Thin leads run along the frame of a vibration isolator and have to be held down without being pinched.

- Surface: the flat side of a 25.4 mm square aluminium beam with a 2.4 mm wall. Two M3 threads lie on its centre line, 10 mm apart along the beam; the screws are M3 × 8.
- Leads: all are 2 mm thick and run along the beam. Two coil leads lie on one side of the centre line and two sensor leads on the other, with each pair's middle 7 mm from it. Within a pair the leads are 2.2 mm apart, centre to centre.
- The two kinds must stay apart, so that coil current does not disturb the signals.
- Load: only the leads' own weight, with slight vibration.
- Indoors, room temperature; 12 a year.

With so little load, the leads decide the shape. The saddle is a block 23 mm across the beam, 18 mm along it and 5 mm high, so it stays within the 25.4 mm face.

Two open channels cross its underside, each 4.6 mm wide and 2.3 mm high. A pair of leads takes 4.2 mm of that width. The block itself rests on the beam, so that tightening the screws does not squeeze them. Channels exactly as high as the leads are thick would not assure that: one printed 0.2 mm low would pinch its leads by that much. At 2.3 mm, a channel printed that low still clears them by 0.1 mm, and 2.7 mm of plastic is left above. Between the channels 9.4 mm of solid plastic keeps coil and sensor leads apart.

The two Ø3.4 screw holes lie in that middle part, with 3 mm of plastic to each channel. At 5 mm of height, an M3 × 8 screw reaches 3 mm into the beam and uses its whole 2.4 mm wall.

Printed PA12 needs no tool for a dozen pieces, does not conduct, and has no sharp edge to cut a lead's sheath.

CAD program (build123d, mm):

```python
"""Cable saddle."""

from build123d import *

CLEAR = {3: 3.4, 5: 5.5, 8: 9}
SADDLE_L = 23
SADDLE_W = 18
SADDLE_H = 5
SADDLE_LANE = 7
SADDLE_SCREW = 3
SADDLE_SPAN = 10
COAX_D = 2
LANE_STEP = 2.2
LANE_PLAY = 0.3  # in height, so that a channel printed low doesn't pinch its leads
UP = (Align.CENTER, Align.CENTER, Align.MIN)

with BuildPart() as saddle:
    with BuildSketch():
        RectangleRounded(SADDLE_W, SADDLE_L, 2)
        with GridLocations(SADDLE_SPAN, 0, 2, 1):
            Circle(CLEAR[SADDLE_SCREW] / 2, mode=Mode.SUBTRACT)
    extrude(amount=SADDLE_H)
    with Locations((0, SADDLE_LANE, 0), (0, -SADDLE_LANE, 0)):  # coil leads in one channel, sensor leads in the other, unsqueezed
        Box(SADDLE_W, 2 * LANE_STEP + 0.2, COAX_D + LANE_PLAY, align=UP, mode=Mode.SUBTRACT)

result = saddle.part
```
